- Carries one front wheel of a wheeled lift and slides in a socket across the base, so that the wheels can be set further apart.
- Socket: 51 mm square inside, 306 mm deep from its mouth.
- Its outer end joins the flat side of a 60 mm square leg. Pushed in, that side stands 6 mm outside the mouth.
- A sprung 6 mm pin locks it from above, on the socket's centre line and 23 mm inside the mouth. The pin reaches 4.5 mm below the socket's ceiling.
- It must come out at least 150 mm in a few steps, and draw right out beyond that.
- Load: 1.74 kN upward at the wheel, 205 mm ahead of the socket's centre line and, pushed in, 36 mm outside the mouth.
- Dry, dusty floors. 2,000 a year.

The wheel both bends and twists this piece, so I use a closed section: 50 × 50 × 3 mm square tube in S355. It has 0.5 mm of play a side in the socket.

The length is 305 mm. Pushed in, 299 mm lies in the socket; drawn out by 165 mm, 134 mm is still held. The wheel is then 201 mm from the mouth. Bending is 1,740 × 201 / 7,980 = 44 MPa, and the twist adds a shear of 1,740 × 205 / 13,250 = 27 MPa. Both are low for S355.

Four 8 mm holes lie 29, 84, 139 and 194 mm from the outer end. The first meets the pin with the leg pushed in, and the others give three steps of 55 mm. They go through the top wall only, and the pin reaches 4 mm into them, past the 3 mm wall.

The tube is sawn, drilled in a jig, welded to its leg and then powder coated.

The model, in FreeCAD:

```python
"""Leg stub."""

import FreeCAD as App
import Part
from FreeCAD import Vector

WALL = 3
LOCK_Y = 283
LEG = 60
LEG_Y = 342
STUB, STUB_L, STUB_HOLE, LEG_STEP, LEG_STEPS = 50, 305, 8, 55, 3  # square tube that slides in the base tube
STUB_Y = LEG_Y - LEG / 2


def rounded_bar(w, h, length, radius):
    """Bar about its middle, along y, with its long edges rounded."""
    bar = Part.makeBox(w, length, h, Vector(-w / 2, -length / 2, -h / 2))
    edges = [e for e in bar.Edges if abs(e.tangentAt(e.FirstParameter).y) > 0.99]
    return bar.makeFillet(radius, edges)


def box_tube(w, h, length, wall=WALL):
    """Rectangular stock tube about its middle, along y."""
    outer = rounded_bar(w, h, length, 1.5 * wall)
    bore = rounded_bar(w - 2 * wall, h - 2 * wall, length, 0.5 * wall)
    return outer.cut(bore)


def leg_holes():
    return [STUB_L / 2 - (STUB_Y - LOCK_Y) - k * LEG_STEP for k in range(LEG_STEPS + 1)]


# through the top wall only
holes = [
    Part.makeCylinder(STUB_HOLE / 2, 3 * WALL, Vector(0, y, STUB / 2 - 2 * WALL))
    for y in leg_holes()
]

result = box_tube(STUB, STUB, STUB_L).cut(holes)
Part.show(result)
```
